The bare edge of a rectifier chip has to block 100 V, repeated 50 times a second, for years. Any dirt or moisture there starts leakage, so the edge needs a protective cover.

Measure from the floor round the chip. A copper rim with an 11.6 mm bore surrounds it and ends at 1.2 mm. On the axis stand, from below, a disc 9.5 mm across up to 0.25 mm; the chip from 0.3 to 0.6 mm, widening from 9 to 9.6 mm; and a disc 7.5 mm across from 0.65 to 1.15 mm. A copper strap starts at 1.2 mm and must stay free to flex.

The stack is already soldered with a lead alloy that melts near 300 °C. Service is from -65 to 180 °C in dry nitrogen. We build 200,000 diodes a year.

The cover has to reach under the chip's overhanging edge, which no loose ring could do after soldering. A liquid can, so I pour silicone inside the rim and cure it well below the solder's melting point. It insulates, stands 180 °C, and stays soft enough not to strain the chip as the copper grows.

The fill is 1 mm deep with a level top. That puts 0.4 mm over the chip's upper face and 1 mm of silicone between its widest edge and the rim. It also stops 0.2 mm below both the rim's top and the strap, so it neither spills nor stiffens the folds. The upper disc's last 0.15 mm stays clear.

The model, in CadQuery:

```python
"""Coating. Silicone inside the pedestal's rim, round the soldered stack."""

import cadquery as cq

HEX_H = 3.1
PEDESTAL_H = 0.8
POCKET_H = 0.3
RIM_BORE = 11.6
SOLDER_T = 0.05
LOWER_DISC_D, UPPER_DISC_D, DISC_T = 9.5, 7.5, 0.5
ANODE_D, CATHODE_D, DIE_T = 9.6, 9, 0.3  # the die, which gives 0.32 K/W from junction to seat
COATING_H = 1  # covers the die's edge and leaves the strap free
PEDESTAL_Z = HEX_H + PEDESTAL_H
POCKET_Z = PEDESTAL_Z - POCKET_H
LOWER_DISC_Z = POCKET_Z + SOLDER_T
DIE_Z = LOWER_DISC_Z + DISC_T + SOLDER_T
UPPER_DISC_Z = DIE_Z + DIE_T + SOLDER_T


def disc(diameter, thickness):
    return cq.Workplane("XY").circle(diameter / 2).extrude(thickness)


def make_cathode_solder():
    return disc(CATHODE_D, SOLDER_T)


def make_anode_solder():
    return disc(UPPER_DISC_D, SOLDER_T)


def make_lower_disc():
    return disc(LOWER_DISC_D, DISC_T)


def make_upper_disc():
    return disc(UPPER_DISC_D, DISC_T)


def make_die():
    """Anode up and the larger face: a positive bevel, which spreads the field at the junction's edge."""
    return (
        cq.Workplane("XZ")
        .polyline([(0, 0), (CATHODE_D / 2, 0), (ANODE_D / 2, DIE_T), (0, DIE_T)])
        .close()
        .revolve(360, (0, 0, 0), (0, 1, 0))
    )


stack = [(LOWER_DISC_Z, make_lower_disc()), (DIE_Z - SOLDER_T, make_cathode_solder()), (DIE_Z, make_die()),
         (UPPER_DISC_Z - SOLDER_T, make_anode_solder()), (UPPER_DISC_Z, make_upper_disc())]
coating = disc(RIM_BORE, COATING_H)
for z, layer in stack:
    coating = coating.cut(layer.translate((0, 0, z - PEDESTAL_Z)))

result = coating
```
